Air and signal lines reach a robot's tool through a conduit, which ends in a clamp beside the wrist. This bracket carries the clamp.

- Datum: the front one of two M5 cover screws, on the cover's outer face. x points to the elbow, y up, z away from the wrist. The other screw is at x = 50 mm.
- The clamp's foot, 74 × 28 mm, is centred at (−179, 103, 36). It faces up, leaning 20° forward. Its two M5 screws are 60 mm apart along z.
- The conduit's axis lies 30 mm off that foot. It pulls with up to 190 N, roughly along x.
- The loose lines beyond the clamp need a place for a cable tie.
- The tool swings past in front of the cover, up to z = −7.5.
- Coolant splash.
- One per robot, 100 a year.

The clamp sits far forward and above the screws, and the tool swings close by. A folded strap can go round that space in one piece.

I cut it from 5 mm S235 and fold it twice. A flat arm, 50 mm wide, runs forward from the two screws. There it turns outward by 90°, and a strap 36 mm wide leads up. A second fold of 70° gives the clamp its lean. The end widens to 76 mm for the clamp's foot and has two tapped M5 holes, so no nuts are needed. The whole bracket stays above z = −2, clear of the tool.

A slot of 26 × 5 mm in the strap takes the cable tie. The strap is weakest there: 190 N × 98 mm on a net section of 31 × 5 mm gives about 144 MPa, against a yield of 235. In aluminium of the same thickness the strap would flex three times as much. Bare S235 would rust in the coolant, so the bracket is zinc-plated once it is folded and tapped.

CAD program (build123d, mm):

```python
"""Wrist hose bracket. The origin lies 52 mm forward of the brief's datum, so the front screw is at x = 52; the axes point the same ways."""

import math
from functools import cache
from typing import NamedTuple
from build123d import *

CARRIAGE_HEIGHT = 220  # floor to the robot's mounting face
BASE_HEIGHT = 405  # mounting face to the column plate
SHOULDER_HEIGHT, SHOULDER_OUT = 675, 260  # mounting face and A1 to A2
LINK_LENGTH = 680  # A2 to A3
FOREARM_LENGTH, FOREARM_OFFSET = 670, 35  # A3 to the wrist centre
LINK_FLOOR = -170
BASE = Location(Plane((0, 0, CARRIAGE_HEIGHT), x_dir=(1, 0, 0), z_dir=(0, 0, -1)))
COLUMN = BASE * Pos(0, 0, -BASE_HEIGHT)
LINK = BASE * Pos(-SHOULDER_OUT, 0, -SHOULDER_HEIGHT)
ARM = LINK * Pos(0, 0, -LINK_LENGTH)
WRIST = ARM * Pos(-FOREARM_LENGTH, 0, FOREARM_OFFSET)
LEAD_IN = 0.4  # chamfer on turned edges and on the mouths of seats
RAMP_ANGLE, RAMP_LENGTH = 20, 2.5  # the mouth of a seat that an O-ring enters
RAMP_RISE = RAMP_LENGTH * math.tan(math.radians(RAMP_ANGLE))
PITCH = {3: 0.5, 4: 0.7, 5: 0.8, 6: 1, 8: 1.25, 10: 1.5, 12: 1.75, 16: 1.5, 20: 2.5}  # ISO 261; M16 is the piston rod's fine thread
CLEARANCE = {3: 3.4, 4: 4.5, 5: 5.5, 6: 6.6, 8: 9, 10: 11, 12: 13.5, 20: 22}  # ISO 273
HEAD = {3: 5.5, 4: 7, 5: 8.5, 6: 10, 8: 13, 10: 16, 12: 18, 20: 30}  # cap heads across, hexagons across flats
KEY = {3: 2.5, 4: 3, 5: 4, 6: 5, 8: 6, 10: 8, 12: 10}
COUNTERBORE = {3: 6, 4: 7.5, 5: 9.5, 6: 11, 8: 14, 10: 17.5, 12: 20, 20: 46}
DRILL_POINT = 140
UP = (0, 0, 1)
DOWN = (0, 0, -1)
REAR = (1, 0, 0)
FAR = (0, 1, 0)
NEAR = (0, -1, 0)
HERE, FLIP = Location(), Rot(180, 0, 0)


def facing(way, x=0.0, y=0.0, z=0.0):
    """A place whose z points that way; its x stays x, or is y if it faces along x."""
    return Location(Plane((x, y, z), x_dir=FAR if way[0] else REAR, z_dir=way))


def along(distance):
    return Pos(0, 0, distance)


def pair(distance):
    return [(-distance / 2, 0), (distance / 2, 0)]


def spread(places, points):
    """The pattern of points on one place, or on each of several."""
    return [place * Pos(x, y) for place in (places if isinstance(places, list) else [places]) for x, y in points]


def point(place, x=0.0, y=0.0, z=0.0):
    return [round(v, 9) for v in (place * Pos(x, y, z)).position]


def heading(place, way=UP):
    return [round(v, 5) for v in ((place * Pos(*way)).position - place.position).normalized()]


def outline(points):
    """A closed sketch through (x, y) or (x, y, corner radius)."""
    if sum(a[0] * b[1] - a[1] * b[0] for a, b in zip(points, [*points[1:], points[0]])) < 0:
        points = points[::-1]
    with BuildSketch() as shape:
        Polygon(*[p[:2] for p in points], align=None)
        for x, y, radius in (p for p in points if len(p) == 3 and p[2]):
            fillet(shape.vertices().sort_by_distance((x, y, 0))[0], radius)
    return shape.sketch


def oblong(x0, x1, y0, y1, radius=0):
    return [(x0, y0, radius), (x1, y0, radius), (x1, y1, radius), (x0, y1, radius)]


def mirrored(half):
    """An outline that is symmetric about the x axis, from its upper half."""
    return [*half, *[(p[0], -p[1], *p[2:]) for p in reversed(half)]]


def disc(diameter, x=0.0, y=0.0):
    with BuildSketch() as shape, Locations((x, y)):
        Circle(diameter / 2)
    return shape.sketch


def half_section(points):
    """The sketch to revolve about z, through (diameter, z) or (diameter, z, corner radius)."""
    return Plane.XZ * outline([(p[0] / 2, *p[1:]) for p in points])


def block(x0, x1, y0, y1, z0, z1):
    return Solid.make_box(x1 - x0, y1 - y0, z1 - z0, Plane((x0, y0, z0)))


class Cut(NamedTuple):
    """A machined feature that goes down from its place.

    kind: drill, tap, ream, counterbore, countersink, bore, seat (a milled recess that fits), gland (a seat with a ramp for an O-ring),
    recess (one that doesn't fit), face.
    size: a diameter, or the width and length of a face. cored: the hole that a seat or recess opens out.
    """

    kind: str
    place: Location
    size: object
    depth: float
    through: bool = False
    cored: float = 0

    @property
    def drill_size(self):
        return {"tap": round(self.size - PITCH.get(self.size, 0), 1), "ream": self.size - 0.2}.get(self.kind, self.size)

    @property
    def drill_depth(self):
        """Of the drill's full diameter."""
        return self.depth + (0 if self.through else {"tap": 2 * PITCH.get(self.size, 0), "ream": 1}.get(self.kind, 0))


def cuts(kind, places, size, depth, through=False, cored=0):
    return [Cut(kind, place, size, depth, through, cored) for place in (places if isinstance(places, list) else [places])]


def own(place, *features):
    """Features given in the product's frame, as the piece at that place has them."""
    return [cut._replace(place=place.inverse() * cut.place) for group in features for cut in group]


@cache
def cutter(kind, size, depth, through):
    """The metal that a feature takes away."""
    cut = Cut(kind, HERE, size, depth, through)
    if kind == "face":
        return block(-size[0] / 2, size[0] / 2, -size[1] / 2, size[1] / 2, -depth, 0)
    wall, tip = [(size, 0), (size, -depth)], depth
    if kind == "countersink":
        wall = [(size, 0), (size - 2 * depth, -depth)]
    elif kind == "seat":
        wall = [(size + 2 * LEAD_IN, 0), (size, -LEAD_IN), (size, -depth)]
    elif kind == "gland":
        wall = [(size + 2 * RAMP_RISE, 0), (size, -RAMP_LENGTH), (size, -depth)]
    elif kind in ("drill", "tap", "ream") and not through:
        wall += [(cut.drill_size, -depth), (cut.drill_size, -cut.drill_depth)]
        tip = cut.drill_depth + cut.drill_size / 2 / math.tan(math.radians(DRILL_POINT / 2))
    with BuildPart() as hole:
        revolve(half_section(list(dict.fromkeys([(0, 0), *wall, (0, -tip)]))), Axis.Z)
    return hole.part


def machine(features):
    """Cuts the features from the piece that is being built: faces first, then seats, then holes."""
    for kinds in (("face", "recess"), ("seat", "gland", "bore"), ("counterbore", "countersink"), ("drill", "tap", "ream")):
        tools = [c.place * cutter(c.kind, c.size, c.depth, c.through) for c in features if c.kind in kinds]
        if tools:
            add(tools, mode=Mode.SUBTRACT)


class Screws(NamedTuple):
    """Like screws. A place lies under each head, its z toward the head; grip is what they pass before their thread."""

    name: str
    standard: str
    d: int
    length: int
    places: list
    grip: float

    def first(self, count, skip=0):
        return self._replace(places=self.places[skip:skip + count])

    def clear(self, sunk=0.0, start=0.0, end=None):
        """Clearance holes, with the counterbore or countersink for the head."""
        holes = cuts("drill", [p * along(-start) for p in self.places], CLEARANCE[self.d], (end or self.grip) - start, True)
        if sunk:
            holes += cuts("counterbore", [p * along(sunk) for p in self.places], COUNTERBORE[self.d], sunk)
        if self.standard == "ISO10642" and not start:
            holes += cuts("countersink", self.places, 2.24 * self.d, 0.62 * self.d)
        return holes

    def clear_from_behind(self):
        return cuts("drill", [p * along(-self.grip) * FLIP for p in self.places], CLEARANCE[self.d], self.grip, True)

    def tapped(self, through=0.0):
        """Tapped holes: blind, or through a wall so thick."""
        depth = through or math.ceil(self.length - self.grip + 1.5 * PITCH[self.d])
        return cuts("tap", [p * along(-self.grip) for p in self.places], self.d, depth, bool(through))

    def fitted(self):
        return placed(self.places, make_screw(self.standard, self.d, self.length))


def placed(places, piece):
    return [place * piece for place in places]


class Panel(NamedTuple):
    """A flat of a folded piece: its outline, round holes (x, y, d), windows, and the folds on its edges."""

    points: list
    holes: list = ()
    windows: list = ()
    folds: list = ()

    def sketch(self):
        with BuildSketch() as flat:
            add(outline(self.points))
            for opening in [*(disc(d, x, y) for x, y, d in self.holes), *map(outline, self.windows)]:
                add(opening, mode=Mode.SUBTRACT)
        return flat.sketch


class Fold(NamedTuple):
    """A flange to the left of the edge from start to end, folded up by angle; its panel has x along the edge."""

    start: tuple
    end: tuple
    angle: float
    radius: float
    panel: Panel

    def edge(self):
        return Pos(*self.start) * Rot(0, 0, math.degrees(math.atan2(self.end[1] - self.start[1], self.end[0] - self.start[0])))

    def centre(self, thickness):
        return thickness + self.radius if self.angle > 0 else -self.radius

    def beyond(self, thickness):
        return self.edge() * along(self.centre(thickness)) * Rot(self.angle, 0, 0) * along(-self.centre(thickness))


def fold_up(panel, thickness, place=HERE):
    """Adds a panel and its flanges to the piece that is being built."""
    extrude(place * panel.sketch(), thickness)
    for fold in panel.folds:
        edge = place * fold.edge()
        cut_edge = edge * (Plane.XZ * outline(oblong(0, math.dist(fold.start, fold.end), 0, thickness)))
        axis = Axis((edge * along(fold.centre(thickness))).position, Plane(edge).x_dir * math.copysign(1, fold.angle))
        revolve(cut_edge, axis, abs(fold.angle))
        fold_up(fold.panel, thickness, place * fold.beyond(thickness))


@cache
def make_screw(standard, d, length):
    tip = min(0.12 * d, 0.6)
    shank = [(0, -length), (d - 2 * tip, -length), (d, tip - length)]
    head = {
        "ISO4762": [(d, 0), (HEAD[d], 0), (HEAD[d], 0.9 * d), (HEAD[d] - 0.18 * d, d), (0, d)],
        "ISO7380": [(d, 0), (1.8 * d, 0), (1.8 * d, 0.1 * d), (1.4 * d, 0.42 * d), (0.8 * d, 0.55 * d), (0, 0.55 * d)],
        "ISO10642": [(d, -0.62 * d), (2.24 * d, 0), (0, 0)],
    }.get(standard, [(d, 0), (0, 0)])
    with BuildPart() as screw:
        revolve(half_section(shank + head), Axis.Z)
        with BuildSketch(Plane.XY.offset(head[-1][1])):
            flats = {"ISO4017": HEAD[d], "ISO4762": KEY.get(d), "ISO4026": d / 2}.get(standard, 0.62 * d)
            RegularPolygon(flats / 2, 6, major_radius=False)
        if standard == "ISO4017":
            extrude(amount=0.63 * d)
        else:
            extrude(amount=-0.45 * d, mode=Mode.SUBTRACT)
    return screw.part


FLAT_DEPTH = 0.8
CLAMP_HOLES = 60
CLAMP_GRIP = 40


def clamp_screws(name, places, length=50, under=0):
    return Screws(name, "ISO4762", 5, length, spread([p * along(CLAMP_GRIP) for p in places], pair(CLAMP_HOLES)), CLAMP_GRIP + under)


FORK_SEAT = -24
FORK_AT = (250, 280)
FORK_PLATE_THICKNESS = 8
FORK_PLATES = [COLUMN * facing(DOWN, 0, -FORK_AT[0], FORK_SEAT), COLUMN * Rot(0, 0, 180) * facing(DOWN, 0, -FORK_AT[1], FORK_SEAT)]
FORK_CLAMP_POINTS, CLAMP_SPACER = [(38, 66), (32, -66)], 20
COLUMN_CLAMPS = [FORK_PLATES[0] * Pos(x, y, FORK_PLATE_THICKNESS + lift) * Rot(0, 0, 90) for (x, y), lift in zip(FORK_CLAMP_POINTS, (CLAMP_SPACER, 0))]
INNER_CLAMP_Z = -98
LINK_INNER_CLAMP = LINK * facing(NEAR, 0, LINK_FLOOR, INNER_CLAMP_Z)
FOREARM_CLAMP_POINTS, FOREARM_CLAMP_SEAT = [(-250, 60, 16), (-155, 40, 30)], -25  # x, y and slant: each clamp points along its conduit's bow
FOREARM_CLAMPS = [ARM * facing(DOWN, x, y, FOREARM_CLAMP_SEAT) * Rot(0, 0, slant) for x, y, slant in FOREARM_CLAMP_POINTS]
FORK_SIDE = 58
COVER_HEIGHT = 23
COVER_POINTS = [(52, 0), (102, 0)]
COVER_RIB_HEIGHT = 1.5
FLANGE_COLLAR_TOP = 101
WRIST_COVERS = [WRIST * facing(way) * along(FORK_SIDE) for way in (NEAR, FAR)]
WRIST_BRACKET, BRACKET_SHEET = WRIST_COVERS[1] * along(COVER_HEIGHT + COVER_RIB_HEIGHT), 5
FLANGE_BRACKET = WRIST * along(FLANGE_COLLAR_TOP)


def flat(diameter, z0, z1):
    """The driving flat on a shaft's +x side."""
    return cuts("face", facing(REAR, diameter / 2 + 0.2, 0, (z0 + z1) / 2), (diameter, z1 - z0), FLAT_DEPTH + 0.2)


STRAP_X, STRAP_ARM, STRAP_SPAN, STRAP_LEG = -150, 25, (8, 44), 84  # the arm's reach and half width; the strap across and up
STRAP_TILT, STRAP_TAB, STRAP_SEAT, STRAP_TAB_HALF, STRAP_TIE_SLOT = 20, 46, 28, 38, (58, 84, 34, 39)
STRAP_MID = (STRAP_SPAN[1] - STRAP_SPAN[0]) / 2
WRIST_TAB = Fold((STRAP_ARM + STRAP_LEG, STRAP_SPAN[1]), (STRAP_ARM + STRAP_LEG, STRAP_SPAN[0]), 90 - STRAP_TILT, BRACKET_SHEET,
                 Panel([(0, 0), (2 * STRAP_MID, 0), *[(STRAP_MID + side * STRAP_TAB_HALF, y, 3) for side, y in ((1, 13), (1, STRAP_TAB), (-1, STRAP_TAB), (-1, 13))]]))
WRIST_LEG = Fold((STRAP_X, -STRAP_ARM), (STRAP_X, STRAP_ARM), 90, BRACKET_SHEET,
                 Panel([(0, 0), (2 * STRAP_ARM, 0), (2 * STRAP_ARM, STRAP_SPAN[0], 4), WRIST_TAB.end, WRIST_TAB.start, (0, STRAP_SPAN[1], 30)],
                       windows=[oblong(*STRAP_TIE_SLOT, 2)], folds=[WRIST_TAB]))
WRIST_HOSE_BRACKET = Panel(mirrored([(STRAP_X, STRAP_ARM), (COVER_POINTS[1][0] + 18, STRAP_ARM, 15)]), [(x, y, CLEARANCE[5]) for x, y in COVER_POINTS], folds=[WRIST_LEG])
WRIST_CLAMP = WRIST_BRACKET * WRIST_LEG.beyond(BRACKET_SHEET) * WRIST_TAB.beyond(BRACKET_SHEET) * Pos(STRAP_MID, STRAP_SEAT) * FLIP
RING_HALF, RING_REACH, RING_TILT, RING_LEG, RING_SEAT = 38, 73, 15, 44, 28
FLANGE_LEG = Fold((-RING_REACH, -RING_HALF), (-RING_REACH, RING_HALF), RING_TILT - 90, BRACKET_SHEET, Panel([(0, 0), (2 * RING_HALF, 0), (2 * RING_HALF, RING_LEG, 4), (0, RING_LEG, 4)]))
FLANGE_CLAMP = FLANGE_BRACKET * FLANGE_LEG.beyond(BRACKET_SHEET) * Pos(RING_HALF, RING_SEAT, BRACKET_SHEET)  # empty: the conduit ends at the wrist clamp
CABLE_CLAMPS = [COLUMN_CLAMPS[1], LINK_INNER_CLAMP, FOREARM_CLAMPS[1]]
SHORT_CLAMP_SCREWS = clamp_screws("Short clamp screw", [WRIST_CLAMP, FLANGE_CLAMP, CABLE_CLAMPS[0]], 45)  # the last pair ends inside the fork plate, clear of its pad
WRIST_HOSE_BRACKET_CUTS = own(WRIST_BRACKET, SHORT_CLAMP_SCREWS.first(2).tapped(through=BRACKET_SHEET))


def end(copy, kind, place, **words):
    return {"on": copy, "by": kind, "at": point(place), "out": heading(place), "row": heading(place, REAR), **words}


panel = WRIST_HOSE_BRACKET
thickness = BRACKET_SHEET
features = WRIST_HOSE_BRACKET_CUTS

with BuildPart() as piece:
    fold_up(panel, thickness)
    machine(features)

result = piece.part
```
